One upper quarter of a hollow floating ring that is also a quadcopter's frame. Sun and salt water; 2,000 a year. Datum: ring centre, seam at z = 0, quarter between the x and y axes, mm.

- Next quarters: 0.5 gap; elliptical section, half axes 75 x 65, at radius 300.
- Lower quarter: rotor bore radius 157.5 about (300, 300), outside 160; its 1 mm tongue and lips rise 6. So do three 4 mm ribs behind the tongue, at 168, 225 and 282 degrees round the bore. Six 4 mm slots in the tongue take keys, 15, 112 and 160 degrees to either side of 45. Moulding gates leave stubs, up to 0.7 high, on top of the ribs and of two pads that rise 6 inside the bore, at 17 and 73 degrees.
- Guard: rim radius 156.5 at z = 30; twelve 2.2 screws at radius 153.5, evenly spaced from 45 degrees.
- Motor mount, 25 N thrust: feet at 45, 165 and 285 degrees round the bore, each with two 2.2 screws at (153, ± 12), up from z = 22.5. Leads enter at 285 degrees, z = 18.5, diameter 12.8.
- Half a hatch well at each end, 125 x 55.4 whole.
- M16 charging socket at (54, 324.5, 60), leaning 15 degrees outward; its cap's 3 mm peg sits 25 inward.
- Vent hole: 3 mm, inner wall, 13 degrees from x, z = 18.

Sun and salt water point to ASA, and the many seats on one thin skin to injection moulding. The skin is 1.2 mm to save weight, with 2 to 2.5 mm round the bore, where guard and motor pull. Over the lowest 6 mm the seam's rebate leaves only 0.7 mm of that inside the ring, and 1.2 mm outboard; the lower quarter's tongue, bonded in there, makes up the rest. Walls have 0.6 degrees of draft.

A ledge 2.5 mm thick runs round the bore with its top at z = 30. The guard lies on it and the motor mount hangs under it, so one feature carries both. Bosses below give the screws depth, save for the guard's three at the feet, which go on into the motor mount. Six notches drain the ledge. A fairing of about 60 mm radius at the seam leads the duct into the ring without a sharp corner.

The socket needs a flat face on a curved skin, so a flared boss rises there, its face 2 mm thick and its flanks 1.2 mm. Behind the peg's hole a short rib keeps the hole blind, and so watertight. The holes for leads, vent, socket and peg are drilled after moulding, as they point in directions in which the mould doesn't open.

The model, in CadQuery:

```python
"""Upper shell left.

A bay is the space under a hatch, where two quarters meet. Its frame has x outward through the hatch's middle and y along the ring.
"""

import math
import cadquery as cq

ROTOR_XY = 300
ROTOR_R = ROTOR_XY * math.sqrt(2)
RING_R, RING_W, RING_H = 300, 75, 65  # centre line; half width and half height of the section
DUCT_R, DUCT_H, BORE_R = 160, 32.5, 157.5
BLEND_R, BLEND_TIP_R, BLEND_SINK = 60, 28, 0.12  # the fairing's radius at the seam, and beyond the duct's rim
BLEND_SHAPE = {1: (0, 28, 4.5), -1: (10, 35, 2.5)}  # above and below the seam: how much that radius grows up to the rim; at what height it then shrinks, and how gently
MOUTH_R, RIM_BREAK = 0.5, 0.6  # the rounds at the ledge's roots and at the bore's edges, which run on over the ring; the rim's outer edge
WALL, BORE_WALL, CORNER_R = 1.2, 2, 0.8  # skin, wall round each bore, and inside corners
DRAFT = math.tan(math.radians(0.6))
GLUE = 0.1  # bond line
LAP_H = 6
LAP_T = 1
LAP_PLAY = 0.3
KNUCKLE_ARC = 18  # the solid end of each lip, where it meets the tongue
GATE_POSTS, GATE_POST = (123, -123, 180), 4  # three gates feed a lower shell through ribs behind the duct's wall: angles and width
GATE_PADS = (28, -28)
GATE_POCKET = (3.4, 0.7, 1.3)  # width, depth and reach into the wall of the pocket over each gate's vestige
BUTT_GAP = 0.5
LEDGE_R, LEDGE_Z, LEDGE_T = 150.5, 30, 2.5
DRAIN_ANGLES, DRAIN_W, KEY_W = (15, -15, 112, -112, 160, -160), 8, 3  # notches in the ledge and keys in the seam, from the duct's outboard point
VENT_ANGLE, VENT_Z, VENT_HOLE = 13, 18, 3  # in the ring's inner wall, out of the rotors' flow
LID = (124, 54.4, 8)
HATCH_Z = 33.5
SILL_T = 3
LID_PLAY = 0.5
STRUT_Z = 18.5
STRUT_SLOPE = 7
STRUT_BORE = (10.4, 12.8)  # at the cup and at the foot
STRUT_ANGLES, LEAD_ANGLE = (0, 120, 240), 240
GUARD_SPOKES = 12
GUARD_SCREW_R = 153.5
GUARD_PILOT = 1.75
GUARD_BOSS_Z = 24
EAR_AT = (153, 12)
EAR_Z = 22.5
PANEL_AT, PANEL_TILT, PORT_Y = (324.5, 60), 15, 54
PORT_D, PORT_TOP, PORT_FLARE, PORT_SEAT, PORT_BLEND = 37, 4, 17, 2, 1.5
SOCKET_D = 16
PEG_X, PEG_D, PEG_END = -25, 3, -8


def pos(x=0, y=0, z=0):
    return cq.Location((x, y, z))


def turn(angle, axis=(0, 0, 1)):
    return cq.Location((0, 0, 0), axis, angle)


def polar(radius, angle, z=0):
    return cq.Vector(radius * math.cos(math.radians(angle)), radius * math.sin(math.radians(angle)), z)


def tan(angle):
    return math.tan(math.radians(angle))


def skin_z(x, y, inset=0):
    """Height of the ring's skin over a point of the seam plane."""
    return (RING_H - inset) * math.sqrt(1 - ((math.hypot(x, y) - RING_R) / (RING_W - inset)) ** 2)


def inner_wall(z, inset):
    """A frame on the wall round the ring's opening, with its z square to it and into the hull."""
    w, h = RING_W - inset, RING_H - inset
    x = w * math.sqrt(1 - (z / h) ** 2)
    return pos(RING_R - x, 0, z) * turn(math.degrees(math.atan2(x / w**2, -z / h**2)), (0, 1, 0))


DIAGONAL = (1, -1, 0)  # normal of the quarter's mirror plane
NEXT_BAY, OVER = turn(90), turn(180, (1, 0, 0))
ROTOR = cq.Vector(ROTOR_XY, ROTOR_XY, 0)
DUCT = pos(ROTOR_XY, ROTOR_XY, 0) * turn(45)
STRUT = pos(BORE_R, 0, STRUT_Z) * turn(90 + STRUT_SLOPE, (0, 1, 0))  # z runs outward, from the duct's bore
LEAD_STRUT = DUCT * turn(LEAD_ANGLE) * STRUT
VENT = turn(VENT_ANGLE) * inner_wall(VENT_Z, WALL)
EARS = [turn(angle) * pos(EAR_AT[0], s * EAR_AT[1], EAR_Z) for angle in STRUT_ANGLES for s in (-1, 1)]
PANEL = pos(PANEL_AT[0], 0, PANEL_AT[1]) * turn(PANEL_TILT, (0, 1, 0))
PORT = NEXT_BAY * PANEL * pos(0, -PORT_Y, 0)


def group(shapes):
    return cq.Workplane("XY").newObject(shapes)


def turned(*points):
    """A profile of (radius, height) points, turned about Z."""
    return cq.Workplane("XZ").polyline(points).close().revolve(360, (0, 0, 0), (0, 1, 0)).val()


def sector(start, arc, *points):
    """The same, through a part of a turn."""
    return cq.Workplane("XZ").polyline(points).close().revolve(arc, (0, 0, 0), (0, 1, 0)).val().moved(turn(start))


def rod(d, z0, z1, d1=None):
    """A cylinder or cone on the Z axis: d at z0, d1 at z1."""
    return turned((0, z0), (d / 2, z0), ((d1 or d) / 2, z1), (0, z1))


def web(length, thick, z0, z1, thick1):
    """A drafted rib along X: thick at z0, thick1 at z1."""
    profile = [(-thick / 2, z0), (thick / 2, z0), (thick1 / 2, z1), (-thick1 / 2, z1)]
    return cq.Workplane("YZ").polyline(profile).close().extrude(length / 2, both=True).val()


def hatch_well():
    """A rounded block about the middle of a bay."""
    z0 = HATCH_Z - SILL_T
    outline = cq.Sketch().rect(LID[0] + 2 * LID_PLAY, LID[1] + 2 * LID_PLAY).vertices().fillet(LID[2] + LID_PLAY)
    return cq.Workplane("XY", origin=(RING_R, 0, z0)).placeSketch(outline).extrude(70 - z0, taper=-0.6).val()


def blend_radius(inset, z, way):
    growth, height, ease = BLEND_SHAPE[way]
    return inset + BLEND_TIP_R + (BLEND_R + growth * (z / DUCT_H) ** 2 - BLEND_TIP_R) / (1 + math.exp((z - height + 0.8 * inset) / ease))


def blend_centre(inset, z, way):
    """The centre of the arc that touches ring and duct at this height. Over the duct's rim it runs out into the bore."""
    radius = blend_radius(inset, z, way)
    run_out = 3 * math.log1p(math.exp((z - DUCT_H + 1 + inset / 2) / 2))
    to_ring = radius + RING_R + (RING_W - inset - BLEND_SINK) * math.sqrt(1 - (z / (RING_H - inset - BLEND_SINK)) ** 2)
    to_duct = radius + DUCT_R - inset - BLEND_SINK - z * DRAFT - run_out
    return polar(to_ring, 45 - math.degrees(math.acos((to_ring**2 + ROTOR_R**2 - to_duct**2) / (2 * to_ring * ROTOR_R))))


def blend(inset):
    """The fairing between ring and duct."""
    sections = []
    for z in (2.5 * k for k in range(24)):
        centre, radius = blend_centre(inset, z, 1), blend_radius(inset, z, 1)
        a, b = centre.normalized() * -radius, (ROTOR - centre).normalized() * radius
        middle = (a + b).normalized() * radius
        corners = (centre + a, centre + middle, centre + b, centre + middle * (1 + BLEND_TIP_R / radius))
        start, through, end, tip = [(p.x, p.y) for p in corners]
        sections.append(cq.Workplane("XY", origin=(0, 0, z)).moveTo(*start).threePointArc(through, end).lineTo(*tip).close().val())
    return cq.Solid.makeLoft(sections)


def azimuth(vector):
    return math.degrees(math.atan2(vector.y, vector.x))


BLEND_AXIS = blend_centre(WALL, 0, -1)
BLEND_START = azimuth(ROTOR - BLEND_AXIS)


def butt_gaps():
    gap = cq.Workplane("XY", origin=(RING_R, 0, 0)).box(3 * RING_W, BUTT_GAP, 3 * RING_H).val()
    return [gap, gap.moved(NEXT_BAY)]


def knuckle_rooms():
    """Where the lower shell's lips and gate ribs cross the rebate of the upper one, and the pockets over its gates."""
    radius, top = BLEND_R + WALL + 0.25, LAP_H + GLUE
    knuckle = sector(BLEND_START + 2, KNUCKLE_ARC - 1.5, (radius, -1), (radius + 8, -1), (radius + 8, top), (radius + 0.1, top)).moved(cq.Location(BLEND_AXIS))
    rib, (width, depth, reach) = GATE_POST + 2 * LAP_PLAY, GATE_POCKET
    slot = web(2 * GATE_POST, rib + 0.2, -1, top, rib)
    pocket = web(2 * reach, width + 0.1, LAP_H - 1, top + depth, width)
    return [
        knuckle,
        knuckle.mirror(DIAGONAL),
        *[slot.moved(DUCT * turn(angle) * pos(BORE_R)) for angle in GATE_POSTS],
        *[pocket.moved(DUCT * turn(angle) * pos(BORE_R)) for angle in GATE_POSTS + GATE_PADS],
    ]


def ring_quarter(inset):
    """The upper half of a quarter of the ring, with its two fairings."""
    fairing = blend(inset)
    return (
        cq.Workplane("XZ")
        .moveTo(RING_R, 0)
        .ellipseArc(RING_W - inset, RING_H - inset, 0, 180, startAtCurrent=False)
        .close()
        .revolve(90, (0, 0, 0), (0, 1, 0))
        .union(group([fairing, fairing.mirror(DIAGONAL)]))
    )


def sharp_room(inset, bore_wall):
    """The dry space in a quarter shell, before its corners are rounded."""
    d = 2 * (BORE_R + bore_wall)
    return ring_quarter(inset).cut(rod(d - 2 * DRAFT, -1, 70, d + 140 * DRAFT).moved(DUCT))


def room():
    """The dry space in a quarter shell."""
    return sharp_room(WALL, BORE_WALL).faces("%CONE").edges().filter(lambda edge: edge.Center().z > 0.1).fillet(CORNER_R)


def mid_wall():
    """The same, grown into the walls."""
    return sharp_room(WALL / 2, BORE_WALL - 0.4)


def port_boss(inset, top):
    return rod(PORT_D - 2 * inset + 2 * (PORT_TOP + 12) * tan(PORT_FLARE), -12, top, PORT_D - 2 * inset + 2 * (PORT_TOP - top) * tan(PORT_FLARE))


def at_mouth(edge):
    """Whether an edge runs round the top of the bore."""
    p = edge.positionAt(0.5)
    return p.z > DUCT_H - 0.1 and abs(math.hypot(p.x - ROTOR_XY, p.y - ROTOR_XY) - BORE_R - (p.z - LEDGE_Z) / (70 - LEDGE_Z)) < 0.01


def upper_moulding():
    under = LEDGE_Z - LEDGE_T
    duct = rod(2 * DUCT_R, 0, DUCT_H, 2 * (DUCT_R - DUCT_H * DRAFT)).moved(DUCT)
    shell = cq.Workplane(obj=duct).edges(">Z").chamfer(RIM_BREAK).union(ring_quarter(0))
    # Bore, with the seam's rebate and the guard's ledge
    rebate = BORE_R + LAP_T + LAP_PLAY
    bore = turned((0, -1), (rebate + 0.05, -1), (rebate - 0.05, LAP_H + GLUE), (BORE_R - LAP_H * DRAFT, LAP_H + GLUE), (BORE_R - under * DRAFT, under),
                  (LEDGE_R, under), (LEDGE_R, LEDGE_Z), (BORE_R, LEDGE_Z), (BORE_R + 1, 70), (0, 70))
    shell = shell.cut(bore.moved(DUCT))
    shell = shell.edges().filter(at_mouth).fillet(MOUTH_R)
    shell = (
        shell.edges("%CIRCLE")
        .filter(lambda edge: under - 0.1 < edge.Center().z < LEDGE_Z + 0.1 and edge.radius() > LEDGE_R + 1)
        .fillet(MOUTH_R)
    )
    # Bosses for the guard's screws and for the struts' ears, drains, keys that clock the seam
    spokes = range(0, 360, 360 // GUARD_SPOKES)
    guard_boss = rod(4.4, GUARD_BOSS_Z, under + 1, 4.6)
    ear_boss = rod(4.6, 0, under + 1 - EAR_Z, 4.8)
    guard_pilot = rod(GUARD_PILOT, -8, 1)
    ear_pilot = rod(GUARD_PILOT, -1, 10)
    drain = web(2 * (BORE_R - LEDGE_R) - 0.4, DRAIN_W, under - 1, LEDGE_Z + 1, DRAIN_W)
    key = web(1.5, KEY_W, 0, LAP_H + 1, KEY_W + 0.4)
    well = hatch_well()
    return (
        shell.union(group([guard_boss.moved(DUCT * cq.Location(polar(GUARD_SCREW_R, angle))) for angle in spokes if angle not in STRUT_ANGLES]))
        .union(group([ear_boss.moved(DUCT * ear) for ear in EARS]))
        .cut(group([guard_pilot.moved(DUCT * cq.Location(polar(GUARD_SCREW_R, angle, LEDGE_Z))) for angle in spokes]))
        .cut(group([ear_pilot.moved(DUCT * ear) for ear in EARS]))
        .cut(group([drain.moved(DUCT * turn(angle) * pos(LEDGE_R)) for angle in DRAIN_ANGLES]))
        .union(group([key.moved(DUCT * turn(angle) * pos(BORE_R + 0.85)) for angle in DRAIN_ANGLES]))
        .cut(room())
        .cut(group(knuckle_rooms() + butt_gaps()))
        .cut(group([well, well.moved(NEXT_BAY)]))
    )


UPPER_HOLES = [(LEAD_STRUT * pos(0, 0, -2), STRUT_BORE[1], 5.5), (VENT * pos(0, 0, -WALL - 1), VENT_HOLE, 4)]
PORT_HOLES = [(PORT * pos(x, 0, PORT_TOP + 1) * OVER, d, PORT_TOP + 1.2 - PEG_END) for x, d in ((0, SOCKET_D + 0.5), (PEG_X, PEG_D))]


def rear_moulding():
    x, y, z = (PORT * pos(PEG_X + 0.3, 0, PEG_END + 1)).toTuple()[0]
    bar = web(10, PEG_D + 2.8, z - 4, skin_z(x, y, WALL / 2), PEG_D + 3.2)
    boss = cq.Workplane(obj=port_boss(0, PORT_TOP).moved(PORT)).cut(mid_wall())
    return (
        upper_moulding()
        .union(boss)
        .faces("%CONE")
        .faces(cq.selectors.NearestToPointSelector(PORT.toTuple()[0]))
        .edges()
        .filter(lambda edge: edge.geomType() not in ("LINE", "CIRCLE"))
        .fillet(PORT_BLEND)
        .cut(port_boss(WALL, PORT_SEAT).moved(PORT))
        .union(cq.Workplane(obj=bar.intersect(bar.moved(NEXT_BAY)).moved(pos(x, y, 0))))  # keeps the peg's hole blind
    )


moulding = rear_moulding()
holes = UPPER_HOLES + PORT_HOLES

result = moulding.cut(group([turned((0, 0), (d / 2, 0), (d / 2, depth), (0, depth + d / 2 / tan(59))).moved(frame) for frame, d, depth in holes]))
```
